We need a seal between the cast base of a welding robot and the steel plate that carries its connector box. Cables pass through the joint. Dust, splashed water and some gear grease reach it.

Heights are from the floor, widths from the centre plane.

- Base flange: upright, milled, from 3 to 120 mm high and 239 mm wide at its narrowest.
- Its cable mouth: 192 mm wide, from 16 to 106 mm high, corners R10.
- Plate: 5 mm thick, 264 mm wide, from 10 to 162 mm high. Its opening is 188 mm wide, from 20 to 104 mm high.
- Four M6 studs clamp the joint, at ±108 mm and at heights of 26 and 98 mm.

The plate may stand at most 1 mm off the flange. We build 400 robots a year, with one seal each.

Both faces are flat and the gap is at most 1 mm, so a flat sheet seal will do, if it is bedded in sealant. I use 1 mm NBR, which stands grease, and near the studs they squeeze it to about 0.8 mm. A steel-rule die cuts outline, mouth and holes in one stroke.

The outline is 238 × 111 mm, from 8 to 119 mm high, so it stays within the flange. The opening repeats the cable mouth, 192 × 90 mm with R10 corners, and no rubber hangs in the cables' way.

The narrowest seal is along the bottom. The plate starts at 10 mm and the mouth at 16 mm, which leaves 6 mm clamped. The sides are 23 mm wide, so the 6.6 mm stud holes sit well inside the rubber, with 8.7 mm left toward the mouth and 7.7 mm toward the outside.

Used dry, the seal fails midway between the studs. To squeeze NBR by a fifth takes at least about 1 MPa, or 6 N per mm of the bottom edge. Under its opening the plate is a strip only 10 mm high and 5 mm thick, and over 188 mm that load would bow it by about 0.9 mm, while the squeeze is only 0.2 mm. The rubber is hardly pressed there, and splashed water can pass. So the seal goes in with an unbroken 2 mm bead of oil-resistant, neutral-curing silicone sealant on each face, laid round the mouth 3 mm outside its edge, and the studs are tightened while it is wet. A silicone that gives off acetic acid would rust the milled flange. The sealant glues the joint, so each time the plate comes off, clean both faces and fit a new seal.

The part in FreeCAD (millimetres), without the sealant, which is laid on at assembly:

```python
"""Duct gasket, laid flat: x is the width from the centre plane, y the height from the floor, z the thickness."""

import FreeCAD as App
import Part
from FreeCAD import Vector

ORIGIN = (0, 0)
GASKET = 1
CLEAR = {2.5: 2.9, 3: 3.4, 4: 4.5, 5: 5.5, 6: 6.6, 8: 9, 10: 11, 12: 13.5}


def grid(wide, high, at=ORIGIN):
    return [(at[0] + u * wide / 2, at[1] + v * high / 2) for u, v in ((1, 1), (-1, 1), (-1, -1), (1, -1))]


FOOT_RELIEF = 3
FLOOR_TOP = 13
DUCT_HALF = 120
DUCT_TOP = 120
BOX_POSTS = grid(216, 72, (0, 62))
DUCT_MOUTH = (-96, FLOOR_TOP + 3, 96, DUCT_TOP - 14, 10)


def window(u0, v0, u1, v1, radius):
    """A plate as thick as the gasket, with rounded corners."""
    plate = Part.makeBox(u1 - u0, v1 - v0, GASKET, Vector(u0, v0, 0))
    corners = [e for e in plate.Edges if e.BoundBox.ZLength > GASKET / 2]
    return plate.makeFillet(radius, corners)


def rods(d, points):
    return [Part.makeCylinder(d / 2, GASKET, Vector(x, y, 0)) for x, y in points]


outer = window(1 - DUCT_HALF, FOOT_RELIEF + 5, DUCT_HALF - 1, DUCT_TOP - 1, 3)
inner = window(*DUCT_MOUTH)
screws = BOX_POSTS
size = 6

# goes in with a bead of silicone sealant on each face
seal = outer.cut(inner)
seal = seal.multiFuse(rods(size + 5.4, screws)).removeSplitter()
seal = seal.cut(rods(CLEAR[size], screws))

result = seal
Part.show(result)
```
